Each tine of a model scrap grapple swings on one pin, which an owner must be able to take out with hand tools.

- Two fixed ears, 1.52 mm thick and 10.92 mm apart, have reamed 3.5 mm holes.
- Between them the tine turns on two bronze bushes with 3.5 mm bores, each 1.5 mm long and 0.25 mm from its ear.
- A 5.4 mm washer with an M1.6 x 4 screw closes one end. The washer's floor under the screw head is 0.8 mm thick.
- The ears must not be squeezed together when the screw is tight.
- Load: up to 105 N at one ear. The tine rocks through 60 degrees.
- Wet and gritty, with no regular greasing.
- 1,000 a year.

Tightening the screw must not pinch the fork. The ears measure 13.96 mm over their outsides, so I make the shank 14.26 mm long. The washer then clamps on the pin's end and leaves 0.3 mm of float.

It is turned from 303 stainless, which resists the wet and threads cleanly at M1.6. The shank is 3.46 mm, for 0.04 mm of play. The load at an ear acts up to 2.0 mm from the bush's middle, with the tine at the end of its side play: 105 x 2.0 = 210 N mm on roughly 3.9 mm3, about 54 MPa with the screw hole in that end.

The head is 5.4 mm across and 1 mm high, with two flats 4.6 mm apart for a spanner while the screw is turned. A 0.3 mm chamfer leads the pin through four holes. The thread is 3.8 mm deep, more than the 3.2 mm that the screw reaches.

The part in CadQuery (millimetres):

```python
"""Pivot pin."""

from math import radians, tan
import cadquery as cq

PLATE = 1.21
RIB = 1.52
SIDE_PLAY = 0.5  # of an eye in a welded fork
END_FLOAT = 0.3  # a pin is so much longer than its fork, so that its screw clamps the pin and not the ears
PIN_PLAY = 0.04  # comes off the pin
LEAD = 0.3  # lead-in chamfer
EDGE = 0.15  # broken edge of small turned pieces
PITCH = {1.6: 0.35, 2.5: 0.45, 3: 0.5, 3.5: 0.35, 4: 0.5, 8: 0.5}  # M3.5, M4 and M8 are fine threads
SCREW = 1.6
TINE_PIN = 3.5
SPINE_GAP = 7.4
SPINE = SPINE_GAP + 2 * PLATE
BUSH_FLANGE = 0.3
FORK = SPINE + 2 * BUSH_FLANGE + SIDE_PLAY  # between the pivot ears
PIVOT_PIN_SIZE = (TINE_PIN, FORK + 2 * RIB + END_FLOAT, 5.4, 4.6, 1)
PIN_TAP, PIN_DRILL = 3.8, 4.9


def core(thread):
    """The stock drill for a tap."""
    return round(thread - PITCH[thread] + 0.001, 2 if thread <= 3 else 1)


def point_of(d):
    """Length of a 118 degree drill's point."""
    return d / 2 / tan(radians(59))


def half_section(points):
    """The sketch to revolve about Z, from (radius, z) corners."""
    return cq.Workplane("XZ").polyline(points).close()


def drilled(d, depth, thread, tapped):
    """The room of a blind hole that goes down from the origin, with its thread."""
    mouth = [(thread / 2, 0), (thread / 2, -tapped), (d / 2, -tapped)]
    points = [(0, 0), *mouth, (d / 2, -depth), (0, -depth - point_of(d))]
    return half_section(points).revolve(360, (0, 0, 0), (0, 1, 0))


def pin_outline(d, grip, head_d, head):
    """From the tapped end down; the head lies under z = 0."""
    r = (d - PIN_PLAY) / 2
    return [(r - LEAD, grip), (r, grip - LEAD), (r, 0), (head_d / 2, 0), (head_d / 2, EDGE - head), (head_d / 2 - EDGE, -head)]


def headed_pin(d, grip, head_d, flats, head):
    pin = half_section([(0, grip), *pin_outline(d, grip, head_d, head), (0, -head)]).revolve(360, (0, 0, 0), (0, 1, 0))
    sides = (
        cq.Workplane("XY")
        .rarray(1, flats + head_d, 1, 2)
        .rect(head_d, head_d)
        .extrude(-head)
    )
    hole = drilled(core(SCREW), PIN_DRILL, SCREW, PIN_TAP).translate((0, 0, grip))
    return pin.cut(sides).cut(hole)


result = headed_pin(*PIVOT_PIN_SIZE)
```
